The first segment of a robot finger needs a skin over its metal frame, 200 a year. From the knuckle axis (x to the tip, z to the back of the hand), the frame is 10.8 mm wide and reaches z ±5.6. Caps 12.4 mm across close the knuckle once the skin is on. Behind it stands the hand's knuckle block, 12 mm wide, which reaches forward to x −4.3 at the top and comes within 6.9 mm of the axis; the segment folds down 90° past it. A crank lug of 2 mm radius at x 4.5, z −7.8 carries a 3 mm pin head on one side and a 4 mm clip on the other. The underside, at z −4.2, has an M2 thread at x 11.3; two rails at z −5.2, 3.35 to 5.4 mm off centre, run from x 19.2 to 24.8. At x 31.5 the next segment folds down about 70°, between caps 6.8 mm across; segment and caps are fitted after the skin. A 3 mm greasing screw at x −1.5 must stay reachable from above. The skin slides on from the tip end, may be 16 mm wide, and takes 20 N of grip from below in dry rooms.

A thin tube with this many openings suits powder-printed PA12; 200 a year would not repay a mould. I make it 13 mm wide with 0.9 mm walls, which leaves 0.2 mm beside the frame. Its outline tapers from about 14.5 mm high at the knuckle axis to 12.6 mm at x 27.9, just short of the next joint's caps.

The floor is open from the rear to x 7.7, or the crank could not pass as the sleeve slides on. Round notches clear the knuckle caps by 0.25 mm, and smaller ones clear the pin's head and clip. A slot on top reaches the greasing screw. From x 24.5 the floor is open again for the folding segment.

One countersunk M2 from below holds the sleeve, through a pad that bears on the frame. The grip should not hang on that screw, so two ledges with their tops at z −5.2 meet the frame's rails and take the push directly.

CAD program (CadQuery, mm):

```python
"""Long root sleeve."""

import math
import cadquery as cq

CLEAR = {1.6: 1.8, 2: 2.2, 2.5: 2.8, 3: 3.4, 4: 4.5, 6: 6.6}
SUNK_HEAD = 2.24  # ISO 10642, times the thread
PIN_HEAD = (3, 0.6)
CLIP = (1.5, 4, 0.4)
LONG = 31.5
MIDDLE_R = 5.2
BAR = 4.2
CRANK = (9, -60)
KNUCKLE_CAP_D = 12.4
SLEEVE_W, SLEEVE_WALL, SLEEVE_EDGE = 13, 0.9, 1.4
SLEEVE_SHORT_OF = 3.6
ROOT_SLEEVE = (-3.2, (-6.8, 7.9), (-6.3, 6.3))  # starts at x; bottom and top there, and at its far end
ROOT_SCREW_X = 11.3
LEDGE_Y = (3.7, 5.7)
LEDGE_H = 0.7
FAR = 200


def polar(r, angle):
    return r * math.cos(math.radians(angle)), r * math.sin(math.radians(angle))


def block(x0, x1, y0, y1, z0, z1):
    return cq.Workplane("XY").box(x1 - x0, y1 - y0, z1 - z0, centered=False).translate((x0, y0, z0))


def between(a, b, share):
    return a + (b - a) * share


def sleeve_body(x0, z0, x1, z1, wall=0.0):
    sections = [
        cq.Sketch()
        .rect(SLEEVE_W - 2 * wall, z[1] - z[0] - 2 * wall)
        .vertices()
        .fillet(SLEEVE_EDGE - wall)
        .moved(cq.Location(cq.Vector(0, (z[0] + z[1]) / 2, x)))
        for x, z in ((x0, z0), (x1, z1))
    ]
    return cq.Workplane("YZ").placeSketch(*sections).loft(ruled=True)


def sleeve_screw_z(x, x0, z0, x1, z1):
    return between(z0[0], z1[0], (x - x0) / (x1 - x0)) + 0.1


def sleeve_seat(body, x, z):
    """A pad that bears on the frame's web, and the hole of the screw from below."""
    d, sink = CLEAR[2], round(SUNK_HEAD * 2 + 0.07, 1)
    depth = -BAR - z
    head_room = cq.Workplane("XY", origin=(x, 0, z)).circle(4.6 / 2).extrude(-2)
    screw = (
        cq.Workplane("XZ", origin=(x, 0, z))
        .polyline([(0, -0.01), (sink / 2 + 0.01, -0.01), (d / 2, (sink - d) / 2), (d / 2, depth), (0, depth)])
        .close()
        .revolve(360, (0, 0), (0, 1))
    )
    return body.union(block(x - 2.6, x + 2.6, -2.9, 2.9, z + 0.4, -BAR)).cut(head_room).cut(screw)


def sleeve_ledges(body, x0, x1, r):
    """They pass under the frame's round ends at the next joint, of radius r, and lead a grip into its rails."""
    for side in (1, -1):
        body = body.union(block(x0, x1, *sorted(side * y for y in LEDGE_Y), -r - LEDGE_H, -r))
    return body


def root_sleeve_ends(length):
    return *ROOT_SLEEVE[:2], length - SLEEVE_SHORT_OF, ROOT_SLEEVE[2]


length = LONG

ends, inner, floor_end = root_sleeve_ends(length), SLEEVE_W / 2 - SLEEVE_WALL, length - 7

body = sleeve_body(*ends).cut(sleeve_body(*ends, SLEEVE_WALL))

# the knuckle caps are let into its sides
body = body.cut(cq.Workplane("XZ").circle(KNUCKLE_CAP_D / 2 + 0.25).extrude(FAR, both=True))

# its lower rear corners would meet the knuckle block as the finger folds
body = body.cut(
    cq.Workplane("XZ")
    .polyline([(-9, -9), (2.8, -9), (2.8, 0), (-2, 5.8), (-9, 5.8)])
    .close()
    .extrude(FAR, both=True)
)

# notch over the oil screw
body = body.cut(cq.Workplane("XY").center(-3.3, 0).slot2D(9.4, 4).extrude(FAR))

# room for the crank
body = body.cut(block(0, 7.7, -inner, inner, -FAR, 0))

# and for its pin's head and clip
for d, side in ((PIN_HEAD[0], (0, FAR)), (CLIP[1], (-FAR, 0))):
    x, z = (c + d / 2 + 0.25 for c in polar(*CRANK))
    body = body.cut(block(-9, x, *side, -FAR, z).edges("|Y").fillet(d / 2))

# room for the next segment
body = body.cut(block(floor_end, length, -inner + 0.3, inner - 0.3, -FAR, 0))

body = sleeve_ledges(body, length / 2, floor_end, MIDDLE_R)
body = sleeve_seat(body, ROOT_SCREW_X, sleeve_screw_z(ROOT_SCREW_X, *ends))

result = body
```
